Eight coils must be kept off the steel of a small stator. One of these pieces goes into each end of the stack, 10,000 a year.

Datum: the stack's end face and its axis. The stack is 32 long with a 35 bore. Its poles are 5.8 wide, one every 45°. The slots run from radius 19.1 to an octagonal yoke 50.8 across flats with R3 corners, and open inward through mouths 1.85 wide. Each pole gets 26 turns of 0.63 wire in five layers, laid by a 1.4 needle that travels through the mouths. The end turns rise to 7.3. A ring-shaped circuit board with a 37.8 bore must rest 7.6 above the face, clear of them. You have the room between radius 18.6 and an octagon 51.2 across flats, 8 high. Coils reach 130 °C and are varnished.

The piece lines deep slots and shapes the wire, so I mould it in PBT-GF30, which stands the heat. The mould parts at the stack's face.

Liners 1.1 thick reach 15.5 into the slots and thin to about 0.8 at their tips for draft. Two pieces leave 1 mm uncovered at mid-stack, where the wire still stands 1.15 off the steel. Over each pole lies a half-round saddle of R4.05, the pole's half width plus play and liner, so the wire turns without a sharp corner. It is cored 2.2 deep from below to avoid a thick lump.

Inner and outer cheeks, 5.5 high, hold the lower layers. The openings for the needle are at least 2.2 wide, more than the steel's mouths, so the needle doesn't scrape plastic. Eight small rests rise to 7.6 from the inner cheek, 13° beside the poles, and carry the board 0.3 above the end turns.

CAD program (build123d, mm):

```python
"""Insulator. Its saddles lie on the poles' ends at z = 0; the liners reach down into the slots."""

from math import cos, hypot, radians, sin, tan
from build123d import *

FRAME = 56.4
SHORT_DRAFT = 3
MOULD_DRAFT = 1
MOULD_R = 0.4
POLES = 8
POLE_W = 5.8
BORE_D, SHOE_R, YOKE_R, YOKE_CORNER_R = 35, 19.1, 25.4, 3
SLOT_CORNER_R = 0.5
LINER, LINER_PLAY, LINER_L, LINER_DRAFT, LINER_MOUTH = 1.1, 0.05, 15.5, 0.5, 2.2
CHEEK_H, INNER_CHEEK, SADDLE_CORE, SADDLE_CORE_H = 5.5, (18.9, 20.15), (2.8, 4.2), 2.2
REST_H, REST_SHAPE, REST_ANGLE = 7.6, (1, 2.4, 0.3), -13  # the stator's board lies on eight rests, clear of the end turns
SADDLE_R = POLE_W / 2 + LINER_PLAY + LINER


def polar(radius, angle):
    return radius * cos(radians(angle)), radius * sin(radians(angle))


def lean(height, angle):
    return height * tan(radians(angle))


POLE_ANGLES = [k * 360 / POLES for k in range(POLES)]
SLOT_ANGLES = [a + 180 / POLES for a in POLE_ANGLES]


def drafted(sketch, start, end, angle):
    """The sketch at height start, narrowing by the draft angle toward end."""
    neutral = Plane((0, 0, start), z_dir=(0, 0, end - start))
    prisms = [Solid.extrude(Pos(Z=start) * face, (0, 0, end - start)) for face in sketch.faces()]
    return [prism.draft([f for f in prism.faces() if abs(f.normal_at().Z) < 0.5], neutral, angle) for prism in prisms]


def octagon(apothem, corner_r):
    with BuildSketch() as sketch:
        RegularPolygon(apothem, POLES, major_radius=False, rotation=180 / POLES)
        fillet(sketch.vertices(), corner_r)
    return sketch.sketch


def slot(inset=0.0, corner_r=SLOT_CORNER_R):
    """The winding slot between the first two poles."""
    with BuildSketch() as sketch:
        add(octagon(YOKE_R - inset, YOKE_CORNER_R - inset))
        Circle(SHOE_R + inset, mode=Mode.SUBTRACT)
        tip = polar((POLE_W / 2 + inset) / sin(radians(180 / POLES)), SLOT_ANGLES[0])
        with Locations(tip):
            Polygon((0, 0), (FRAME, 0), polar(FRAME, POLE_ANGLES[1]), align=None, mode=Mode.INTERSECT)
        fillet([v for v in sketch.vertices() if hypot(v.X, v.Y) < (YOKE_R - inset) / cos(radians(15))], corner_r)
    return sketch.sketch


inner = LINER_PLAY + LINER
with BuildPart() as liner:
    add(drafted(slot(LINER_PLAY), 0, -LINER_L, LINER_DRAFT))
    add(drafted(slot(inner, MOULD_R / 2), 0, -LINER_L, -LINER_DRAFT), mode=Mode.SUBTRACT)
with BuildPart() as saddle:
    with BuildSketch(Plane.YZ.offset(SHOE_R + LINER / 4)):
        Circle(SADDLE_R)
        Rectangle(FRAME, FRAME, align=(Align.CENTER, Align.MIN), mode=Mode.INTERSECT)
    extrude(amount=YOKE_R - SHOE_R - 3 * LINER / 4)
    with BuildSketch(mode=Mode.PRIVATE) as core:
        with Locations(((SHOE_R + YOKE_R) / 2, 0)):
            RectangleRounded(*SADDLE_CORE, SLOT_CORNER_R)
    add(drafted(core.sketch, 0, SADDLE_CORE_H, SHORT_DRAFT), mode=Mode.SUBTRACT)
with BuildPart() as insulator:
    # Outer and inner cheeks keep the coils' ends in place
    with BuildSketch(mode=Mode.PRIVATE) as cheeks:
        add(octagon(YOKE_R - LINER_PLAY, YOKE_CORNER_R - LINER_PLAY))
        add(octagon(YOKE_R - inner, YOKE_CORNER_R - inner), mode=Mode.SUBTRACT)
        Circle(INNER_CHEEK[1])
        Circle(INNER_CHEEK[0], mode=Mode.SUBTRACT)
    add(drafted(cheeks.sketch, 0, CHEEK_H, MOULD_DRAFT))
    with BuildSketch(mode=Mode.PRIVATE) as rests:
        with PolarLocations(sum(INNER_CHEEK) / 2, POLES, REST_ANGLE):
            RectangleRounded(*REST_SHAPE)
    add(drafted(rests.sketch, CHEEK_H, REST_H, MOULD_DRAFT))
    with PolarLocations(0, POLES):
        add(saddle.part)
        add(liner.part)
    # Mouths for the winding needle
    low, mid, high = (LINER_MOUTH / 2 + lean(h, MOULD_DRAFT) for h in (LINER_L, 0, CHEEK_H))
    with BuildSketch(Plane.YZ.offset(BORE_D / 2)):
        Polygon((low, -LINER_L), (mid, 0), (high, CHEEK_H), (-high, CHEEK_H), (-mid, 0), (-low, -LINER_L), align=None)
    way = extrude(amount=SHOE_R + 2 * LINER - BORE_D / 2, dir=(1, 0, 0), mode=Mode.PRIVATE)
    with PolarLocations(0, POLES, SLOT_ANGLES[0]):
        add(way, mode=Mode.SUBTRACT)

result = insulator.part
```
